Between the bearing frame and the gearmotor of a satellite stage we need a housing that carries the motor, centres it on the screw and leads its heat away. In vacuum that is up to 34 W.

Datum: the frame's face, z toward the motor. A round flange, 53.96 mm across, stands on this face to z 5 and is the centring diameter; a cap and its screw heads, within 52 to 53 mm across, reach z 14.5. The frame has 4.5 mm holes on a 39 mm radius, 35 degrees above and below the horizontal, for M4 from behind. The gearhead's face is at z 63, with a 32 mm pilot 3 mm long and M4 threads on a 22.5 mm radius at 45 degrees.

A coupling, 33 mm across, fills z 24 to 54. Its two clamp screws, at z 29 and 49 and 11.5 mm off the axis, are turned from one side. A temperature sensor with a saddle of 30 mm radius is glued on top.

Motor unit: 1.1 kg, 20 g, 8 N m at most. Room: 94 mm diameter. Eight a year.

A turned bell of 6061-T6 carries the load and the heat in one piece. Its bore is 54 mm, which fits the centring flange and clears the cap's screws. The outside is 60 mm, to suit the sensor's saddle. This leaves a 3 mm wall.

At 20 g the motor unit pulls with 216 N, about 99 mm from the frame. That is 21 N m, or at most 5 MPa, at the window. For heat, 34 W over 51 mm of this tube costs about 19 K, and somewhat more at the window.

The foot flange is 88 mm across and 7 mm thick, and holds four M4 threads, because the screws come from behind the frame. The 5 mm end wall has a 32 mm bore for the gearhead's pilot and four 4.5 mm holes.

A side window, 32 mm long and 30 mm wide, spans z 23 to 55, so a key reaches both clamp screws. The bell is anodised black.

The model, in CadQuery:

```python
"""Motor bell. Here z = 0 is the gearhead's face and z runs toward the frame, whose face is at z = 63: each z is 63 less the brief's."""

from math import cos, radians, sin
import cadquery as cq

SIDES = (-1, 1)


def polar(radius, angle):
    return radius * cos(radians(angle)), radius * sin(radians(angle))


def four(a, b):
    return [(i * a, j * b) for i in SIDES for j in SIDES]


CLEAR = {2.5: 2.9, 3: 3.4, 4: 4.5, 5: 5.5, 6: 6.6}
LEAD_IN = 0.5
CORNER_R = 4.5  # inside corners of milled pockets
CARTRIDGE_FLANGE_D = 54
BELL_L, BELL_D, BELL_FLANGE_D, BELL_FLANGE_T, BELL_END_T = 63, 60, 88, 7, 5
BELL_SCREWS = four(*polar(39, 35))
BELL_WINDOW_L, BELL_WINDOW_W, BELL_WINDOW_AT = 32, 30, 24  # reaches the coupling's screws
GEAR_PILOT_D = 32
GEAR_SCREWS = four(*polar(22.5, 45))


def wall(d, z0, z1, inside=False, first=LEAD_IN, last=LEAD_IN):
    """One diameter of a turned outline, from z0 up to z1, with a chamfer at either end."""
    r, way = d / 2, 1 if inside else -1
    start = [(r + way * first, z0), (r, z0 + first)] if first else [(r, z0)]
    end = [(r, z1 - last), (r + way * last, z1)] if last else [(r, z1)]
    return start + end


outside = wall(BELL_D, 0, BELL_L - BELL_FLANGE_T, last=0) + wall(BELL_FLANGE_D, BELL_L - BELL_FLANGE_T, BELL_L)
inside = wall(GEAR_PILOT_D, 0, BELL_END_T, True) + wall(CARTRIDGE_FLANGE_D, BELL_END_T, BELL_L, True, first=0)

bell_window = (
    cq.Workplane("YZ", origin=(-BELL_D / 2, 0, BELL_WINDOW_AT))
    .rect(BELL_WINDOW_W, BELL_WINDOW_L)
    .extrude(BELL_D / 4)
    .edges("|X")
    .fillet(CORNER_R)
)

bell = (
    cq.Workplane("XZ")
    .polyline(outside + inside[::-1])
    .close()
    .revolve(360, (0, 0), (0, 1))
    .cut(bell_window)
    .faces(">Z")
    .workplane(origin=(0, 0, 0))
    .pushPoints(BELL_SCREWS)
    .hole(4)
    .faces("<Z")
    .workplane(origin=(0, 0, 0))
    .pushPoints(GEAR_SCREWS)
    .hole(CLEAR[4], BELL_END_T)
)

result = bell
```
